Background: the lid of a bee smoker has a round sheet-metal collar, and this part joins that collar to the hinge. Take the hinge's axis as datum; it is level and lies 61 mm from the lid's centre line.

Requirements:
- Collar: 0.38 mm stainless, outside radius 52.5 mm, plain from the datum to 17 mm above it. Just below the datum its edge curls out to radius 55.5 mm.
- The can's half of the hinge is a tongue 7 mm wide and 0.91 mm thick. At assembly it is closed round this part to an inside diameter of 4.2 mm on the axis. It comes up from below, on the can's side.
- The lid turns 163° from shut; the play in the hinge should be under 0.2 mm.
- Shutting the lid on a hot can pulls the part towards the can with an estimated 30 N, level with the axis.
- Heat to 250 °C, smoke tar, rain.
- Quantity: 30,000 a year.

The tongue needs something round to close on, and a separate pin would be one more piece to fit and lose. So I roll the leaf's own end into a bar, 4.05 mm across, which leaves 0.15 mm of play in all inside the tongue, within the 0.2 mm allowed. A 3.9 mm bar would leave 0.14 mm on each side; that is nearly 0.3 mm of play across the bar, and too much. Beside the bar a window 7.6 mm wide and 6 mm long lets the 7 mm tongue through and keeps the lid from sliding sideways.

The material is 0.91 mm stainless 304. A progressive die pierces the window, curls the bar and blanks the leaf; then the arm and ears are bent. The arm rises from the bar at 30°, over the collar's curled edge, and turns up against the plain wall.

The pad there is 10 mm high, between 5.5 and 15.5 mm above the axis. Its two ears are bent to the collar's curve, for one spot weld in the middle and one on each ear. At the pad's lower edge 30 N × 5.5 mm on 14 × 0.91 mm is about 85 MPa.

CAD program (CadQuery, mm):

```python
"""Lid leaf."""

import math
import cadquery as cq

SHEET = 0.38  # can and lid
LEAF = 0.91  # the hinge's sheet
HINGE_X, HINGE_Z = -61, 178.5
COLLAR_R = 52.3
LEAF_W = 14
WINDOW_W = 7.6
WINDOW_L = 6
BAR_R = 1.57  # to the middle of the sheet: the bar is 4.05 across, with 0.15 of play in the tongue
BAR_ROLL = 295
LEAF_SLOPE = 30
LID_LEAF_TOP = 194
EAR_Y, EAR_L, EAR_R = 7.5, 10, 3  # the pad straddles the collar, and is spot welded in the middle and on both ears
LID_PAD_H = 10


def polar(length, angle, centre=(0, 0)):
    a = math.radians(angle)
    return centre[0] + length * math.cos(a), centre[1] + length * math.sin(a)


def ear_angle(radius):
    """So far an ear is bent to lie on a shell of that outside radius."""
    return 2 * math.degrees(math.atan(EAR_Y / (radius + LEAF / 2)))


def leaf_pad(radius, z, height):
    """About the hinge's axis: a pad with two ears, from z upward."""
    angle = ear_angle(radius)
    corner = (-radius - LEAF / 2 - HINGE_X, EAR_Y)
    tip = polar(EAR_L, 90 - angle, corner)

    def side(d):
        """Tip and corner of the upper ear, on the face d from the middle of the sheet."""
        return [polar(d, -angle, tip), (corner[0] + d, EAR_Y - d * math.tan(math.radians(angle / 2)))]

    inner, outer = side(LEAF / 2), side(-LEAF / 2)
    half = inner[::-1] + outer
    points = half + [(x, -y) for x, y in reversed(half)]
    return (
        cq.Workplane("XY", origin=(0, 0, z - HINGE_Z))
        .polyline(points)
        .close()
        .extrude(height)
        # the bends
        .edges("|Z")
        .filter(lambda e: e.Center().x > corner[0] and abs(e.Center().y) < EAR_Y + LEAF)
        .fillet(BAR_R - LEAF / 2)
        .edges("|Z")
        .filter(lambda e: e.Center().x < corner[0])
        .fillet(BAR_R + LEAF / 2)
        # the ears' ends
        .edges()
        .filter(lambda e: abs(abs(e.Center().y) - tip[1]) < 0.01)
        .fillet(EAR_R)
    )


def lid_leaf():
    """About the hinge's axis: pad, arm and the rolled bar."""
    x, top = -COLLAR_R - (SHEET + LEAF) / 2 - HINGE_X, LID_LEAF_TOP - HINGE_Z
    bend = (x - BAR_R, (x - BAR_R) * math.tan(math.radians(LEAF_SLOPE)))
    r_in, r_out = BAR_R - LEAF / 2, BAR_R + LEAF / 2
    start = LEAF_SLOPE - 90
    middle, end = start - BAR_ROLL / 2, start - BAR_ROLL
    return (
        cq.Workplane("XZ")
        .moveTo(x + LEAF / 2, top)
        .lineTo(*polar(r_out, 0, bend))
        .threePointArc(polar(r_out, start / 2, bend), polar(r_out, start, bend))
        .lineTo(*polar(r_out, start))
        .threePointArc(polar(r_out, middle), polar(r_out, end))
        .lineTo(*polar(r_in, end))
        .threePointArc(polar(r_in, middle), polar(r_in, start))
        .lineTo(*polar(r_in, start, bend))
        .threePointArc(polar(r_in, start / 2, bend), polar(r_in, 0, bend))
        .lineTo(x - LEAF / 2, top)
        .close()
        .extrude(LEAF_W / 2, both=True)
    )


window = (
    cq.Workplane("XY")
    .box(WINDOW_L, WINDOW_W, LEAF + 0.01)
    .translate((WINDOW_L / 2, 0, -BAR_R))
    .rotate((0, 0, 0), (0, 1, 0), -LEAF_SLOPE)
)

result = (
    lid_leaf()
    .cut(window)
    .union(leaf_pad(COLLAR_R + SHEET / 2, LID_LEAF_TOP - LID_PAD_H, LID_PAD_H))
)
```
